This part closes the outer end of a pool robot's roller tube, carries it in its bearing and takes the drive from a belt pulley. Datum: the tube's open end, z outward.

- Tube: 50.6 mm inside, 55.6 outside, with four notches 10 wide and 7 deep.
- Brush mat round the tube: ends at z -7 and must not creep outward. Its fins leave 62.7 mm diameter free beyond that.
- Plain plastic bush: z 2.8 to 23.5, with a flange facing the tube. Its bore is narrowest at z 21.5, 18.35 mm, and widens at 0.6° a side to 18.73 at the flange.
- Axle: 10 mm, loose, ends at z 22.
- Pulley: 20 mm long from z 25.5, hexagonal bore 11.2 across flats, narrowing to 10.8 at its outer end, held by a 4.2 mm thread-forming screw on the axis.
- Peak load: 6 N m, with 236 N of belt pull at z 37.
- Water lubricates the bush, and must be able to fill the tube.
- 80,000 a year.

Acetal runs well in water against a plastic bush and is strong enough for the drive, so one injection moulding serves as plug, journal and pulley seat.

The hexagon, 11 mm across flats, is the weakest place. At its root, 6 N m gives about 24 MPa in shear, and 236 N acting 11.5 mm away about 20 MPa in bending. Together that is some 46 MPa, under acetal's yield of about 65. That sum leaves out the notch where the hexagon meets the shoulder, and from a sharp corner acetal can crack under a turning load. So the root has a 1 mm radius. With it, the handbook factors for a stepped shaft, about 1.5 in shear and 1.7 in bending, give a peak of some 71 MPa at the surface, reckoned as if acetal stayed elastic. At a modulus of 2800 MPa that is a strain of about 2.5%, and acetal yields at about 9%. The pulley's designer is asked for a 1.1 mm chamfer at the inner end of the hexagonal bore, which clears the radius and lets the pulley seat on the shoulder. The screw's pilot hole stops 3.5 mm short of the axle's bore, so solid material remains there.

A spigot 12 mm deep centres the part in the tube. Four dogs fill the notches and carry the torque, so nothing is glued. A collar, 6.5 mm long and 62 mm across, surrounds the tube's end and keeps the brush mat in place.

The journal tapers like the bush's bore, from 18.5 mm at the disc to 18.0 at its outer end, for 0.28 mm of play all along. The mould parts at the disc, so no seam runs along the journal. Four 7 mm holes in the disc let water into the tube.

CAD program (FreeCAD, mm):

```python
"""Roller end. Plugs the roller tube and carries its journal and pulley. z = 0 lies on the tube's end."""

import math
import FreeCAD as App
import Part
from FreeCAD import Vector

DRAFT = 0.6  # usual draft of the mouldings
WALL = 2.5
PILOT = 3.3
PLAY = 0.3  # running clearance of moulded bearings
BRUSH_Y = 13
COLLAR_L = 6.5  # of the roller end's collar, which shows between the fins
TUBE_R = 26.3
AXLE_D = 10
FLOOD_R = 16
WHEEL_Y, WHEEL_D = 158.5, 62
JOURNAL_D, HEX_AF = 18, 11
HEX_ROOT = 1  # radius at the hexagon's root; a 1.1 chamfer in the pulley's bore clears it
PULLEY_Y = 184
PULLEY_L = 20

ORIGIN, AXIS_Z = Vector(0, 0, 0), Vector(0, 0, 1)


def slope(length, draft=DRAFT):
    return abs(length) * math.tan(math.radians(draft))


def outline(points, z):
    """A closed wire through points (x, y) at height z."""
    return Part.makePolygon([Vector(x, y, z) for x, y in points + points[:1]])


def oblong(x0, x1, y0, y1):
    return [(x0, y0), (x1, y0), (x1, y1), (x0, y1)]


def hexagon(across):
    return [(across / math.sqrt(3) * math.cos(a), across / math.sqrt(3) * math.sin(a)) for a in (math.radians(30 + 60 * k) for k in range(6))]


def revolved(*points):
    """A round piece from half its section, as (radius, z)."""
    section = Part.makePolygon([Vector(r, 0, z) for r, z in points + points[:1]])
    return Part.Face(section).revolve(ORIGIN, AXIS_Z, 360)


def tube_r(z):
    return TUBE_R + slope(z)


def wheel_dogs():
    """The dogs between a roller tube and its end piece, from the tube's open end down."""
    s = slope(7, 2)
    dog = Part.makeLoft([outline(oblong(20, 34, -5, 5), 0), outline(oblong(20 + s, 34 - s, -5 + s, 5 - s), -7)], True, True)
    return [dog.rotated(ORIGIN, AXIS_Z, 45 + 90 * k) for k in range(4)]


TUBE_L = WHEEL_Y - BRUSH_Y

plug, bore, shoulder = tube_r(TUBE_L) - WALL, (AXLE_D + PLAY) / 2, PULLEY_Y - WHEEL_Y
hex_top = shoulder + PULLEY_L - 0.4

body = revolved((bore + 0.7, 0), (plug - 2.4, 0), (plug - 2.2, -12), (plug - 0.7, -12), (plug - PLAY / 2 - slope(11), -11), (plug - PLAY / 2, 0), (WHEEL_D / 2, 0), (WHEEL_D / 2, WALL), (JOURNAL_D / 2 + slope(shoulder - 3), WALL),
                (JOURNAL_D / 2, shoulder - 0.5), (JOURNAL_D / 2 - 0.5, shoulder), (0, shoulder), (0, shoulder - 3), (bore, shoulder - 3), (bore + 0.22, 0.5))
collar = revolved((WHEEL_D / 2 - 2.1, 0), (WHEEL_D / 2 - 2, -COLLAR_L), (WHEEL_D / 2 - 0.1, -COLLAR_L), (WHEEL_D / 2, 0))  # the collar that keeps the brush in its place

dog_outside = Part.makeCylinder(tube_r(TUBE_L) - 0.2, 8, Vector(0, 0, -8))
dog_inside = Part.makeCylinder(plug - 1.5, 10, Vector(0, 0, -9))
dogs = [dog.common(dog_outside).cut(dog_inside) for dog in wheel_dogs()]

drive = Part.makeLoft([outline(hexagon(HEX_AF), shoulder), outline(hexagon(HEX_AF - 2 * slope(hex_top - shoulder)), hex_top)], True, True)

wheel = body.fuse([collar] + dogs + [drive]).removeSplitter()
root_edges = [e for e in wheel.Edges if abs(e.CenterOfMass.z - shoulder) < 0.01 and e.Length < HEX_AF]  # the hexagon's six sides, where they meet the shoulder
wheel = wheel.makeFillet(HEX_ROOT, root_edges)

pilot_tip = shoulder + 0.5
pilot_r = (PILOT - 0.25) / 2
mouth_r = pilot_r + slope(hex_top - pilot_tip, 0.55)
pilot = revolved((0, hex_top), (mouth_r + 0.4, hex_top), (mouth_r, hex_top - 0.4), (pilot_r, pilot_tip), (0, pilot_tip))
hole = Part.makeCylinder(3.5, WALL + 2, Vector(FLOOD_R + 1.5, 0, -1))
wheel = wheel.cut([pilot] + [hole.rotated(ORIGIN, AXIS_Z, 90 * k) for k in range(4)])

result = wheel
Part.show(result)
```
